This is the plain corner upright of a six-sided, glazed candle lantern. There are four in each, so 240,000 a year. Heights are from the floor's upper face, distances out from the lantern's axis.

Two sides meet at 120 degrees, and the post's outer faces lie 40 mm out. It stands on the floor and stops under a cornice at 94 mm. Behind it, on both sides, it is fixed to a top rail (88 to 94 mm high) and to a sill (3.8 to 11 mm high, reaching 21 mm from the side's middle). Their outer faces are 39.5 mm out.

Each pane's edge is 18 mm from the middle of its side and must be hidden, while at least 30 mm of window stays clear. When the lantern is hung with 15 N, each of its six posts carries 2.5 N. It gets warm.

The gap between the 40 mm outer face and the rails at 39.5 mm calls for 0.5 mm sheet, and DC01 steel bends and spot welds easily. The load hardly matters: 2.5 N on about 7 mm² of section is 0.3 MPa. What sets the shape is covering and joining.

A single 60 degree bend makes the 120 degree corner, with an inside radius of one thickness. Each leg has 7.0 mm of flat and ends 15.5 mm from the side's middle. That hides 2.5 mm of the pane's edge, leaves a 31 mm window and gives a lap 5.5 mm wide on the sill, enough for a spot weld. The angle section also keeps the thin strip straight between floor and cornice.

The post is 94 mm long with square ends. It needs no notches, so a progressive die only parts and bends it.

CAD program (CadQuery, mm):

```python
"""Post.

Its length runs along x, with x = 0 at mid-length, 47 mm above the floor.
y = 0 is the edge of one leg and z = 0 that leg's outer face; +z points to the lantern's axis.
FLOOR_Z and POST_Z are heights above the lantern's foot.
"""

import cadquery as cq
from math import cos, radians, sin, tan

T = 0.5  # sheet
BEND_R = 0.5
FOLD = BEND_R + T  # outside radius of the bend
TAN30 = tan(radians(30))
APOTHEM = 40  # axis to the outside of the posts
FLOOR_Z = 22
POST_Z = 116
POST_H = POST_Z - FLOOR_Z
WINDOW_W = 31
POST_BEND_X = (APOTHEM - FOLD) * TAN30
POST_LEG = POST_BEND_X - WINDOW_W / 2
POST_ANGLE = 60

# run and rise of the bend, per unit of radius
run = sin(radians(POST_ANGLE))
rise = 1 - cos(radians(POST_ANGLE))

result = (
    cq.Workplane("YZ")
    .hLine(POST_LEG)
    .tangentArcPoint((FOLD * run, FOLD * rise), relative=True)
    .polarLine(POST_LEG, POST_ANGLE)
    .polarLine(T, POST_ANGLE + 90)
    .polarLine(POST_LEG, POST_ANGLE + 180)
    .tangentArcPoint((-BEND_R * run, -BEND_R * rise), relative=True)
    .hLine(-POST_LEG)
    .close()
    .extrude(POST_H / 2, both=True)
)
```
